A magnet rotor needs places at both ends where metal can be drilled away to balance it. The same part closes off the ends of its magnets.
- It sits on a steel shaft seat of 24.04 mm and must stay tight from 0 to 110 °C, up to 4000 rpm, without a key.
- One face lies against the rotor's steel core, 42.3 mm across, and covers its ring of magnets, 60.4 mm across, which ends 0.2 mm short of that face.
- A glass band is wound over the magnets and onto this part's rim, then turned to 61.0 mm.
- The shaft seat leaves 4 mm for it at the front end and 5 mm at the rear.
- It must not lead the magnets' field from pole to pole.
- 3,000 a year, two per rotor.

Steel would short-circuit the magnets at their ends, so the disc is brass, which is non-magnetic, dense and easy to drill.

Brass grows more than the steel shaft: about 0.02 mm on this bore at 110 °C. I bore it to 23.98 mm for 0.06 mm of interference, so about 0.04 mm remains when hot. It goes on warm.

The outside is 60.4 mm, the same as the magnets, so the band runs over magnets and discs as one cylinder. The thickness is the full 4 mm that the front end allows, to give the balancing drill some depth. All edges have 0.5 mm chamfers.

Bore and rim are turned from bar in one holding, so the disc itself adds little imbalance.

CAD program (build123d, mm):

```python
"""Balance disc. Each rotor is balanced by drilling into the discs' faces; those dimples are left off"""

from build123d import *

LEAD_IN = 0.5
CORE_D = 42.3
CORE_BORE = 24
MAGNET_T = 9
BOND = 0.05
MAGNET_R = CORE_D / 2 + BOND
ROTOR_R = MAGNET_R + MAGNET_T
DISC_D, DISC_T, DISC_BORE = 2 * ROTOR_R, 4, CORE_BORE - 0.02  # brass outgrows the shaft by 0.02 at 110 C


def half_section(points):
    """The half section of a round piece, from corners (r, z), (r, z, "C", chamfer) or (r, z, "R", radius)."""
    with BuildSketch(Plane.XZ) as section:
        Polygon(*[p[:2] for p in points], align=None)
        for r, z, *edge in points:
            if edge:
                corner = section.vertices().sort_by_distance((r, z, 0))[0]
                (chamfer if edge[0] == "C" else fillet)(corner, edge[1])
    return section.sketch


with BuildPart() as disc:
    revolve(half_section([(DISC_BORE / 2, 0, "C", LEAD_IN), (DISC_D / 2, 0, "C", LEAD_IN), (DISC_D / 2, DISC_T, "C", LEAD_IN), (DISC_BORE / 2, DISC_T, "C", LEAD_IN)]), Axis.Z)

result = disc.part
```
